- Holds a short gear shaft in the wrist of a robot arm.
- Housing: a 48 H7 bore that opens at a flat seat (the datum), at the bottom of a recess 75.4 across and 38 deep. The floor of the gear room beside the recess lies 14 mm above the datum.
- Threads in the seat: four M5, 10 deep, on a 58 mm circle, in two pairs on opposite sides, 50° apart within each pair.
- Shaft: runs in two ball bearings, 15 × 32 × 9 mm. The inner one begins 32 mm below the datum, the outer one ends 14 mm above it.
- A bevel gear, 43 mm across, sits on the shaft's inner end. A spur gear, 60 mm across, turns in the recess and begins 16 mm above the datum.
- Tooth loads at the peak: about 850 N at the bevel, 500 N at the spur gear.
- The bevel's mesh must be set before the wrist is closed.
- Runs in oil. 2,000 needed each year.

Shaft, bearings and bevel gear should go in as one finished unit, so the sleeve is a removable cartridge. Its spigot fills the 48 mm bore, through which the 43 mm bevel passes.

Both bearings sit in the same piece, at its two ends and 37 mm apart between centres, so the housing's bore has no say in their alignment. Each has a 32 mm seat, and the 28 mm bore between them leaves a shoulder for each outer ring.

The 75 mm flange fills the bottom of the recess and ends level with the gear room's floor, 2 mm under the spur gear. Four M5 screws hold it, their heads sunk 6 mm so that the spur gear clears them.

Every surface but the screw holes runs round the axis, so it is turned. C45 needs no hardening at these loads, and it expands like the bearings, which keeps their press fits when the oil is warm.

CAD program (CadQuery, mm):

```python
"""Bearing sleeve. The datum, on which the flange seats, is at z = 14; z points out of the housing, toward the spur gear."""

import math
import cadquery as cq

PLAY = 0.04  # comes off spigots and sliding shafts
CLEAR = {5: 5.5}


def polar(radius, angle):
    return radius * math.cos(math.radians(angle)), radius * math.sin(math.radians(angle))


lead = 0.5
BEARINGS = {"6002": (15, 32, 9), "61815": (75, 95, 10)}
CROSS_SEAL = (18, 28, 7)
TRUNNION_D, TRUNNION_HIGH, TRUNNION_SPIGOT, TRUNNION_SUNK, SLEEVE_SHOULDER = BEARINGS["61815"][0], 28, 48, 18, 14
CROSS_MIDDLE = (BEARINGS["6002"][2] - TRUNNION_SUNK, TRUNNION_HIGH - BEARINGS["6002"][2])  # between the shaft's two bearings

spigot, flange = (TRUNNION_SPIGOT - PLAY) / 2, TRUNNION_D / 2
seat, middle = BEARINGS["6002"][1] / 2, CROSS_SEAL[1] / 2

outside = [
    (spigot - lead, -TRUNNION_SUNK),
    (spigot, -TRUNNION_SUNK + lead),
    (spigot, SLEEVE_SHOULDER),
    (flange - lead, SLEEVE_SHOULDER),
    (flange, SLEEVE_SHOULDER + lead),
    (flange, TRUNNION_HIGH - lead),
    (flange - lead, TRUNNION_HIGH),
]
bore = [
    (seat + lead, -TRUNNION_SUNK),
    (seat, -TRUNNION_SUNK + lead),
    (seat, CROSS_MIDDLE[0]),
    (middle + lead, CROSS_MIDDLE[0]),
    (middle, CROSS_MIDDLE[0] + lead),
    (middle, CROSS_MIDDLE[1] - lead),
    (middle + lead, CROSS_MIDDLE[1]),
    (seat, CROSS_MIDDLE[1]),
    (seat, TRUNNION_HIGH - lead),
    (seat + lead, TRUNNION_HIGH),
]

shaft = (
    cq.Workplane("XZ")
    .polyline(outside + bore[::-1])
    .close()
    .revolve(360, (0, 0), (0, 1))
)

# screw holes, with a counterbore for the heads
result = (
    shaft
    .faces(">Z")
    .workplane(origin=(0, 0, TRUNNION_HIGH))
    .pushPoints([polar(29, a) for a in (-115, -65, 65, 115)])
    .cboreHole(CLEAR[5], 10, 6)
)
```
